Bends upstream make the water in a fire nozzle swirl, and a swirling jet breaks up early. This insert has to take the swirl out.

It sits in a round seat, 65 mm across. Two identical inserts stand end to end in 80 mm of length, and can be turned against each other. Ahead of them the bore narrows to 58 mm, and that ledge stops them. A 10 mm rod runs through the middle; it holds a deflector in the jet and is clamped against the inserts by a nut behind and a shoulder of 14 mm in front. Water pulls on the deflector with up to 1 kN, forward.

Flow is 20 L/s at 8 bar, and the pipe before the seat has a 62 mm bore that shouldn't be throttled much. Between pipe and seat lies a rubber washer with a 60 mm bore, which shuts the inserts in. 600 a year.

The section is the same along its whole length, so it is extruded in 6063-T6 and sawn to 40 mm, then tumbled and anodised.

Six vanes of 2.5 mm stand on an 18 mm hub. With the second insert turned by 30 degrees its vanes split each passage of the first, so one profile does the work of a finer one.

Hub and vanes fill about 600 of the seat's 3,318 mm². The 2,700 left are 90 % of the 62 mm pipe's 3,019. It is tightest where the vanes end at the ledge: of the 58 mm bore's 2,642 mm², hub and vanes leave 2,080, or 69 % of the pipe. There the water speeds up from 6.6 to 9.6 m/s. Its whole velocity head is then 0.46 bar, of which only a part is lost, so little of the 8 bar goes.

The vane tips reach 64.6 mm across, 0.2 short of the seat all round, and overlap the ledge by 3.3 mm. There the rod's pull spreads over 6 × 2.5 × 3.3 = 50 mm², which makes 20 MPa. The hub's hole is 10.4 mm. Fillets of 1.5 mm join vanes and hub.

CAD program (OpenSCAD, mm):

```openscad
// Straightener.

$fn = 192;

vane_l = 40;
vanes = 6;
vane_t = 2.5;
vane_hub = 18;
vane_seat = 65;  // the seat is wider than the bore of the washer behind it, which shuts the vanes in
stem_rear = 10;

module vane_section() {
    difference() {
        intersection() {
            // fillets where the vanes meet the hub
            offset(r = -1.5) offset(delta = 1.5) {
                circle(d = vane_hub);
                for (i = [0 : vanes - 1])
                    rotate(i * 360 / vanes)
                        translate([0, -vane_t / 2])
                            square([vane_seat / 2, vane_t]);
            }
            circle(r = vane_seat / 2 - 0.2);
        }
        circle(r = stem_rear / 2 + 0.2);
    }
}

linear_extrude(height = vane_l)
    vane_section();
```
